- Removable back of a sealed camera ball, for access to the cameras. Datum: the ball's centre, x rearward.
- It meets the front body on a flat face at x = 31, which is 102.7 mm across there. That face holds a 2 mm O-ring of 92 mm inside diameter in a groove 1.5 mm deep.
- M2 threads wait on an 86 mm circle, at 30 degrees and every 60 degrees on. Sealing washers, 5 mm across, go under the screw heads.
- The contents reach back to x = 32.
- A yoke passes round the ball at radius 62. On its inner side a strip 1 mm thick closes the cable groove, and stands in to radius 61.
- Rain, sun and vibration; no other load. 60 a year.

The job is to press an O-ring evenly and otherwise keep out of the way. The cap is a slice of a 60 mm radius sphere, 29 mm deep, which continues the ball and clears the yoke by 2 mm and the strip on it by 1 mm. I sinter it in PA12 and paint it.

The sphere's wall is 2 mm, but the rim is 4 mm thick and reaches in to 89 mm diameter, so its flat face covers the whole groove and bends little between screws. Those are 43 mm apart. Once the faces touch, the ring is squeezed by 0.5 mm, a quarter of its thickness.

The screws stand inside the ring, so water could follow them in. Each therefore sits in a 5.6 mm pocket sunk from behind, with a flat floor for its washer. A web 9 mm wide round each pocket joins it to the wall and closes it off from the ball's inside.

The part in build123d (millimetres):

```python
"""Ball rear shell. A cap whose flat rim presses the O-ring."""

import math
from build123d import *

CLEAR = {2: 2.2, 3: 3.4, 4: 4.5}  # clearance holes by thread
SUNK_D = 4.6  # countersink for M2
UP = (Align.CENTER, Align.CENTER, Align.MIN)
BALL_R = 60
BALL_WALL = 2
BALL_SEAM_X, BALL_MOUTH, BALL_RIM, BALL_BOSS = 31, 89, 4, 7
BALL_SCREW_R, BALL_SCREW_COUNT = 43, 6  # evenly spaced, so that the rim presses the O-ring all round


def polar(r, angle, t=0):
    """The point r along a ray at this angle and t to its left."""
    c, s = math.cos(math.radians(angle)), math.sin(math.radians(angle))
    return (r * c - t * s, r * s + t * c)


def ring_of(r, count=4, start=45):
    return [polar(r, start + 360 * k / count) for k in range(count)]


def holes(d, points):
    with Locations(*points):
        Circle(d / 2, mode=Mode.SUBTRACT)


def drill(d, depth, points, way=(0, 0, -1), sunk=False):
    """Holes from these points along a way; sunk: with a countersink for M2."""
    for point in points:
        with Locations(Plane(point, z_dir=way)):
            Cylinder(d / 2, depth, align=UP, mode=Mode.SUBTRACT)
            if sunk:
                Cone(SUNK_D / 2, d / 2, (SUNK_D - d) / 2, align=UP, mode=Mode.SUBTRACT)


def bar(a, b, width):
    """A round-ended strip from a to b."""
    with Locations(Location(((a[0] + b[0]) / 2, (a[1] + b[1]) / 2), math.degrees(math.atan2(b[1] - a[1], b[0] - a[0])))):
        SlotCenterToCenter(math.dist(a, b), width)


BALL_SCREWS = ring_of(BALL_SCREW_R, BALL_SCREW_COUNT, 180 / BALL_SCREW_COUNT)


def ribbed_bosses(points, width):
    """Bosses at these points, each joined to the ball's wall by a web."""
    for y, z in points:
        reach = BALL_R / math.hypot(y, z)
        bar((y, z), (y * reach, z * reach), width)


BALL_SCREW_X = BALL_SEAM_X + BALL_RIM

with BuildPart() as room:
    Sphere(BALL_R - BALL_WALL, rotation=(0, 90, 0))
    split(bisect_by=Plane.YZ.offset(BALL_SEAM_X))
    with BuildSketch(Plane.YZ.offset(BALL_SEAM_X)):
        Circle(BALL_R)
        holes(BALL_MOUTH, [(0, 0)])
    extrude(amount=BALL_RIM, mode=Mode.SUBTRACT)
    with BuildSketch(Plane.YZ.offset(BALL_SEAM_X)):
        ribbed_bosses(BALL_SCREWS, BALL_BOSS + 2)
    extrude(amount=BALL_R, mode=Mode.SUBTRACT)
with BuildPart() as shell:
    Sphere(BALL_R, rotation=(0, 90, 0))
    split(bisect_by=Plane.YZ.offset(BALL_SEAM_X))
    add(room.part, mode=Mode.SUBTRACT)
    drill(CLEAR[2] + 0.2, BALL_RIM, [(BALL_SCREW_X, y, z) for y, z in BALL_SCREWS], (-1, 0, 0))
    drill(5.6, 20, [(BALL_SCREW_X, y, z) for y, z in BALL_SCREWS], (1, 0, 0))

result = shell.part
```
